A foot pedal must stay at whatever angle it is left. Your part supplies the force: about 500 N, straight down on a nylon shoe that rubs on the pedal's 6 mm axle.

Positions are from the axle, which lies 10 mm above a flat aluminium deck. The shoe's top is a 6 mm radius centred 2 mm above the axle, between cheeks 30.4 mm apart; its flats will follow your slopes. An M4 bolt comes through the deck 51.5 mm in front. An M5 carriage bolt with a 5 mm square neck, up to 5.48 mm in tolerance, comes through 29 mm behind. Its nut is turned from below to set the force, and nobody can hold its head. The treadle leaves 13.7 mm above the axle and 35 mm between its ribs. 10,000 a year, indoors.

The force has to be adjustable and last through wear, so the part is a leaf spring and not a rigid clamp. It is a strip of hard spring steel, 1.5 × 30 mm, that fits between the shoe's cheeks. It is blanked, bent and blackened.

The front foot is bolted flat. The rear foot is drawn down about 4 mm for 500 N and still has 1.5 mm left under it for more. The program draws the strap free, as it is bent. Bent to its working shape, it would have only the 1.5 mm left to draw, for 500 × 1.5 / 4 = about 190 N. So the bend at the crown is 8 degrees more open than at work, 60 and not 68, and the free rear foot stands 4 mm higher at its bolt, 5.5 mm above the deck. Treated as a clamped beam over the crown, the rear bolt pulls about 280 N. The crown then sees 280 × 27.5 mm = 7.7 N m on 11.3 mm³, roughly 690 MPa, which is work for spring steel.

At work the slopes are 23 degrees in front and 45 behind, to reach each foot before its bolt. Bends have a 6 mm inner radius, four thicknesses, which also fits the shoe.

The rear hole is a slot of 9 × 5.6 mm. The foot slides about 2.2 mm forward as it is drawn down, and 1 mm more if it goes on to the deck; with a neck of up to 5.48 mm that takes 8.7 mm. The sides keep the bolt's square neck from turning. The slot's front end lies 1.6 mm from the bend, but the neck stands there only before the nut is turned.

CAD program (CadQuery, mm):

```python
"""Friction strap, drawn free, as it is bent; at 500 N its crown is bent 8 degrees further.

The origin is on the deck, 10 mm under the axle; x points to the rear and z away from the deck.
"""

from math import cos, radians, sin, tan
import cadquery as cq

DECK_Z = 52.8
SLOPE = 4.6
DECK = cq.Location((0, 0, DECK_Z), (0, SLOPE, 0))
PIVOT_X = 184.7
PIVOT_Z = 48
PIVOT_ON_DECK = cq.Vector(*(DECK.inverse * cq.Location((PIVOT_X, 0, PIVOT_Z))).toTuple()[0])
STRAP_T = 1.5
STRAP_W = 30
STRAP_R = 6
STRAP_GAP = 1.5  # under the rear foot at work
STRAP_FREE = 8  # degrees that it is sprung
STRAP_RISE, STRAP_FALL = 23, 45
STRAP_BOLTS, STRAP_END = (-51.5, 29), 6.5
STRAP_HOLE, STRAP_SLOT, STRAP_SLOT_R = 4.5, (9, 5.6), 0.8  # the slot keeps the drag bolt's DIN 603 square neck from turning
STRAP_SLOT_AT = STRAP_BOLTS[1] - 0.75  # its middle at work; the longer front end takes the neck while the foot is up
SHOE_CROWN = 2


def crown():
    """Where the upper faces of the shoe would meet, from the pivot."""
    reach, off = STRAP_R / cos(radians(STRAP_RISE + STRAP_FALL) / 2), radians(STRAP_FALL - STRAP_RISE) / 2
    return cq.Vector(reach * sin(off), SHOE_CROWN + reach * cos(off))


def strap_corners():
    """Corners of the strap's middle line at work, from the deck under the pivot."""
    centre = cq.Vector(0, SHOE_CROWN)
    top = (crown() - centre) * (1 + STRAP_T / 2 / STRAP_R) + centre + cq.Vector(0, PIVOT_ON_DECK.z)
    x, z = top.x, top.y
    front, rear = STRAP_T / 2, STRAP_T / 2 + STRAP_GAP
    return [(STRAP_BOLTS[0] - STRAP_END, front), (x - (z - front) / tan(radians(STRAP_RISE)), front), (x, z),
            (x + (z - rear) / tan(radians(STRAP_FALL)), rear), (STRAP_BOLTS[1] + STRAP_END, rear)]


corners = strap_corners()
# free, all that lies behind the crown is turned up about it
crown_x, crown_z = corners[2]
lift = radians(STRAP_FREE)
corners[3:] = [
    (crown_x + (x - crown_x) * cos(lift) - (z - crown_z) * sin(lift), crown_z + (x - crown_x) * sin(lift) + (z - crown_z) * cos(lift))
    for x, z in corners[3:]
]
path = cq.Wire.makePolygon([cq.Vector(x, 0, z) for x, z in corners]).fillet(STRAP_R + STRAP_T / 2)
strap = (
    cq.Workplane("YZ", origin=(corners[0][0], 0, corners[0][1]))
    .rect(STRAP_W, STRAP_T)
    .sweep(path)
    .faces("<X or >X")
    .edges("#Y")
    .fillet(STRAP_R)
)

hole = cq.Workplane("XY", origin=(STRAP_BOLTS[0], 0, 0)).circle(STRAP_HOLE / 2).extrude(STRAP_R)
# the rear foot slides as it is drawn down
slot = (
    cq.Workplane("XY", origin=(STRAP_SLOT_AT, 0, 0))
    .rect(*STRAP_SLOT)
    .extrude(STRAP_R)
    .edges("|Z")
    .fillet(STRAP_SLOT_R)
    .rotate((crown_x, 0, crown_z), (crown_x, 1, crown_z), -STRAP_FREE)  # up with its foot
)

result = strap.cut(hole).cut(slot)
```
